Two speed controllers ride on each arm of a drone, one on either side of its tube. A pair of these parts, 124 mm apart, holds both.

- Tube: aluminium, 50 mm outside, 2.5 mm wall. It may not be drilled here. The part slides on from the end.
- Controllers: 140 × 70 × 34 mm, 0.4 kg each, cooling fins toward the tube. At each end is a flat land 18 mm long with two 4.5 mm holes, 52 mm apart, evenly above and below the tube's axis and 8 mm from the case's end.
- The fins need air between them and the tube.
- Load: 0.4 kg a part at 2.6 g, about 10 N, with steady vibration near 60 Hz. The controllers must not creep round or along the tube.
- Outdoors; controllers are changed in the field.

Yearly need: 720.

With no holes allowed in the tube, friction has to hold the controllers, so the part is a slit collar. One M4 screw in a lug under the tube closes a 2 mm slit. The load is small, and the grip's real work is to resist creep under vibration.

I mill it from 6061 plate and anodise it. At 10 mm thick, centred on the controllers' holes, it stays within their flat lands and leaves the fins free.

The side faces are 68 mm apart, which holds the cases 9 mm off the tube for air. Each side has two M4 threads at 26 mm above and below the axis. At that height the holes, drilled 10.6 mm deep, end well clear of the 50 mm bore. The body is 62 mm high, which leaves 6 mm over the tube.

The part in FreeCAD (millimetres):

```python
"""Controller clamp. A slit collar with a speed controller screwed to each side.

The tube's axis is z and up is y; the names that end in _Z are heights on the arm, so here they run along y.
"""

import math

import FreeCAD as App
import Part
from FreeCAD import Vector


def four(x, y):
    return [(x, y), (-x, y), (-x, -y), (x, -y)]


PITCH = {3: 0.5, 4: 0.7, 5: 0.8, 6: 1, 8: 1.25, 12: 1.75}
TAP_DRILL = {3: 2.5, 4: 3.3, 5: 4.2, 6: 5, 8: 6.8}
CLEARANCE = {3: 3.4, 4: 4.5, 5: 5.5, 6: 6.6, 8: 8.5, 12: 12.5}
LEAD_IN = 0.5
TUBE_D = 50
ESC_HOLES = four(62, 26)
CLAMP_T, CLAMP_W, CLAMP_H, CLAMP_THREAD = 10, 68, 62, 8.5
CLAMP_LUG_W, CLAMP_LUG_Z, CLAMP_SCREW_Z, CLAMP_SLIT = 18, -44, -39, 2


def polygon(points):
    """A face through corners (u, v, radius)."""
    corners = []
    for i, (u, v, radius) in enumerate(points):
        p = Vector(u, v, 0)
        before = Vector(*points[i - 1][:2], 0) - p
        after = Vector(*points[(i + 1) % len(points)][:2], 0) - p
        before.normalize()
        after.normalize()
        middle = before + after
        middle.normalize()
        angle = before.getAngle(after) / 2
        reach = radius / math.tan(angle)
        corners.append((p + before * reach,
                        p + middle * (radius / math.sin(angle) - radius),
                        p + after * reach))
    edges = []
    for i, (start, middle, end) in enumerate(corners):
        edges.append(Part.LineSegment(corners[i - 1][2], start).toShape())
        edges.append(Part.Arc(start, middle, end).toShape())
    return Part.Face(Part.Wire(edges))


def drilled(shape, at, along, d, depth, lead_in=0):
    shape = shape.cut(Part.makeCylinder(d / 2, depth, Vector(*at), Vector(*along)))
    if lead_in:
        shape = shape.cut(Part.makeCone(d / 2 + lead_in, d / 2, lead_in, Vector(*at), Vector(*along)))
    return shape


def drill_depth(m, thread):
    return thread + 3 * PITCH[m]


def tapped(shape, at, along, m, thread):
    shape = drilled(shape, at, along, m, thread)
    return drilled(shape, at, along, TAP_DRILL[m], drill_depth(m, thread))


x, y, lug = CLAMP_W / 2, CLAMP_H / 2, CLAMP_LUG_W / 2
half = [(lug, CLAMP_LUG_Z, 1), (lug, -y, 3.5), (x, -y, 1), (x, y, 1)]
profile = polygon(half + [(-u, v, r) for u, v, r in half[::-1]])
clamp = profile.translated(Vector(0, 0, -CLAMP_T / 2)).extrude(Vector(0, 0, CLAMP_T))
clamp = drilled(clamp, (0, 0, CLAMP_T / 2), (0, 0, -1), TUBE_D, CLAMP_T, LEAD_IN)
clamp = clamp.cut(Part.makeBox(CLAMP_SLIT, -CLAMP_LUG_Z, CLAMP_T,
                               Vector(-CLAMP_SLIT / 2, CLAMP_LUG_Z, -CLAMP_T / 2)))
clamp = drilled(clamp, (lug, CLAMP_SCREW_Z, 0), (-1, 0, 0), CLEARANCE[4], lug)
clamp = drilled(clamp, (-lug, CLAMP_SCREW_Z, 0), (1, 0, 0), 4, lug)
for u, v in four(x, ESC_HOLES[0][1]):
    clamp = tapped(clamp, (u, v, 0), (-u, 0, 0), 4, CLAMP_THREAD)

result = clamp
Part.show(result)
```
